Each leg of a walking toy robot is rocked by a flat lever that also works the arm above it. 200,000 are needed a year, two per robot, preferably all alike.

From the hip axis, X back and Y up, in mm:

- Turns with the leg on a Ø3 hip pin at (0, 0), 7.2° each way.
- Driven by an acetal crank pin, Ø5, circling at 2.5 mm radius round (0, 20). With the leg held at mid-stride, it pushes with about 16 N.
- The leg's halves clamp the lever between faces 3.2 mm apart. A Ø4.6 peg of the leg stands at (−4, −27), and a 2.3 mm screw passes at (0, −11).
- At (0, 41) a 2.3 mm tapping screw must hold; its Ø4 head rocks the arm's lever.
- Along the crank pin there is 3.8 mm between crank and washer.
- Greased, dry indoor use.

The clamp fixes the thickness at 3.2 mm, which also leaves 0.6 mm of side play on the crank. The rest is a flat moulding in PA6, which runs well against the acetal pin and takes a self-tapping screw.

The crank works in an upright slot, 5.2 mm wide and 10.8 mm long. The pin sweeps 10 mm, so 0.4 mm stays free at each end. The outline is widest near the hip, about 14.5 mm, where the bending is greatest: 16 N × 22.5 mm = 360 N·mm gives only a few MPa there.

That torque leaves through the peg, 27 mm from the hip, with about 13 N. The peg's hole is therefore close, 4.7 mm, while the screw's has 0.5 mm of play and only clamps. The hip bore is 3.15 mm and the rocker screw's pilot 1.84 mm.

Every hole is chamfered on both faces and the plate is plain on both sides, so one lever serves left and right.

The model, in build123d:

```python
"""Leg lever. X backward, Y up from the hip, Z to the left: holes for the leg's peg and screw, hip bore, crank slot, and the pilot of the screw that rocks the arm."""

from build123d import *

LEAD_IN = 0.3
RUN = 0.2  # running clearance on a diameter
CLOSE_RUN = 0.15  # the same for gears, and where play would show
PILOT_D = 1.84
CLEAR_D = 2.6
HIP = (4, 100)
CRANK_UP = 20  # crank shaft over the hip
THROW = 2.5
PEG_UP = 41  # the screw in the leg lever whose head rocks the arm
LEVER_T = 3.2
PIN_D = 3  # hip and link pins
LEVER_SCREW = (HIP[0], 89)
LEVER_PEG = (0, 73)  # takes the lever's torque off that screw
LEVER_PEG_D = 4.6
CRANK_PIN_D = 5
LEVER = ((-8, -31.5), (0.2, -31.5), (4, -12), (4.8, 0), (4, 6), (6, CRANK_UP - 5), (6, CRANK_UP + 5), (3.3, PEG_UP + 3.3), (-3.3, PEG_UP + 3.3), (-5.8, CRANK_UP + 5), (-10.3, 4), (-9.2, -4))

with BuildPart() as lever:
    with BuildSketch():
        Polygon(*LEVER, align=None)
        fillet(vertices(), 2.5)
        for (x, y), d in ((LEVER_PEG, LEVER_PEG_D + 0.1), (LEVER_SCREW, CLEAR_D + 0.2), (HIP, PIN_D + CLOSE_RUN), ((HIP[0], HIP[1] + PEG_UP), PILOT_D)):
            with Locations((x - HIP[0], y - HIP[1])):
                Circle(d / 2, mode=Mode.SUBTRACT)
        with Locations((0, CRANK_UP)):
            SlotCenterToCenter(2 * THROW + 0.6, CRANK_PIN_D + RUN, rotation=90, mode=Mode.SUBTRACT)
    extrude(amount=LEVER_T)
    chamfer([edge for face in faces().filter_by(Plane.XY) for wire in face.inner_wires() for edge in wire.edges()], LEAD_IN)

result = lever.part
```
